- Closes the top of a sealed outdoor hull, and passes the load deck's weight into the frame below. It comes off for service.
- Datum: centre of the opening, x across, y along.
- Frame: 453 x 590 outside, opening 375 x 530 with R15 corners. Sixteen M6 threads: five at each end (y ±283, pitch 103), three at each side (x ±206, pitch 123.6).
- Four 8 mm dowels rise from the frame at x ±206, y ±205.
- Two deck feet, 450 x 70, stand on top at y ±205; either may bring 4,000 N. Their M10 screws pass at x ±206, y ±187 and ±223, into threads that go right through the frame; they are fitted with thread lock.
- The deck's underside is 10 above this piece.
- Two M16 x 1.5 pressure vents, heads 50 across and 7 high with their washers, go in it.
- Hull width 485. 24 a year.

Feet that bear across an opening make this a beam as well as a cover. I rout it from 15 mm 6061-T6 plate, 480 x 630. The 70 mm band under one foot, taken alone over 375, sees 4,000 x 375 / 8 = 188 N m, or 71 MPa.

Weight comes out where no foot stands: four pockets 150 square and 10 deep from below end at y 157.5, while the feet start at 170.

The seal is a foam strip, 7 wide and 5 thick, glued into a groove 8 wide and 3.3 deep. The lid seats metal on metal, so the foam is always squeezed by a third, and the deck's load never passes through it. All screws and dowels lie outside that groove, so the lid needs no seals round them. The M10 threads and the dowels' holes do run through the frame into the hull, past the foam: the dowels' press fit closes theirs, and thread lock seals the screws, so it is renewed each time the lid has been off. The M6 heads sink into 8 mm counterbores, clear of the feet. The vents stand at x 180, y ±76, between the feet and in full thickness for their threads.

The model, in CadQuery:

```python
"""Lid."""

import cadquery as cq

FOAM_GROOVE_W = 8
LID_L = 630
LID_W = 480
LID_T = 15
LID_R = 12
LID_EDGE = 1
LID_GROOVE_DEEP = 3.3
LID_GROOVE = (389, 542, 21)
DOWEL_HOLE = 8.5
LID_SCREW_X, LID_SCREW_Y, LID_SCREW_PITCH, LID_COUNTERBORE = 206, 283, 103, (11, 8)
LID_POCKET, LID_POCKET_PITCH, LID_POCKET_DEEP = (150, 150), 165, 10
VENT_X = 180
VENT_Y = 76
VENT_THREAD = 16
SPACER_Y = 205
DECK_SCREW_PITCH = 36
MILLED_R = 12
CLEAR = {3: 3.4, 4: 4.5, 5: 5.5, 6: 6.6, 8: 9, 10: 11, 12: 13}
SIDES = (1, -1)


def corners_of(width, length):
    return [(sx * width / 2, sy * length / 2) for sx in SIDES for sy in SIDES]


def around(centres, points):
    return [(cx + x, cy + y) for cx, cy in centres for x, y in points]


LID_HOLES = [(k * LID_SCREW_PITCH, s * LID_SCREW_Y) for s in SIDES for k in range(-2, 3)] + [(s * LID_SCREW_X, k * LID_SCREW_PITCH * 1.2) for s in SIDES for k in (-1, 0, 1)]
SPACER_HOLES = corners_of(2 * LID_SCREW_X, DECK_SCREW_PITCH)
DECK_HOLES = around([(0, s * SPACER_Y) for s in SIDES], SPACER_HOLES)
DOWELS = corners_of(2 * LID_SCREW_X, 2 * SPACER_Y)
VENTS = [(VENT_X, s * VENT_Y) for s in SIDES]


def rounded_plate(width, length, radius, thick):
    return cq.Workplane("XY").rect(width, length).extrude(thick).edges("|Z").fillet(radius)


def lid_pockets():
    return (
        cq.Workplane("XY")
        .rarray(LID_POCKET_PITCH, LID_POCKET_PITCH, 2, 2)
        .rect(*LID_POCKET)
        .extrude(LID_POCKET_DEEP)
        .edges("|Z")
        .fillet(MILLED_R)
    )


def band(width, length, radius, wide, deep):
    """A closed strip along a rounded rectangle."""
    outer = rounded_plate(width + wide, length + wide, radius + wide / 2, deep)
    inner = rounded_plate(width - wide, length - wide, radius - wide / 2, deep)
    return outer.cut(inner)


lid = (
    rounded_plate(LID_W, LID_L, LID_R, LID_T)
    .faces(">Z")
    .edges()
    .chamfer(LID_EDGE)
    .cut(lid_pockets())
    .cut(band(*LID_GROOVE, FOAM_GROOVE_W, LID_GROOVE_DEEP))
)

result = (
    lid.faces(">Z")
    .workplane(origin=(0, 0, LID_T))
    .pushPoints(DOWELS)
    .hole(DOWEL_HOLE)
    .pushPoints(LID_HOLES)
    .cboreHole(CLEAR[6], *LID_COUNTERBORE)
    .pushPoints(DECK_HOLES)
    .hole(CLEAR[10])
    .pushPoints(VENTS)
    .hole(VENT_THREAD)
)
```
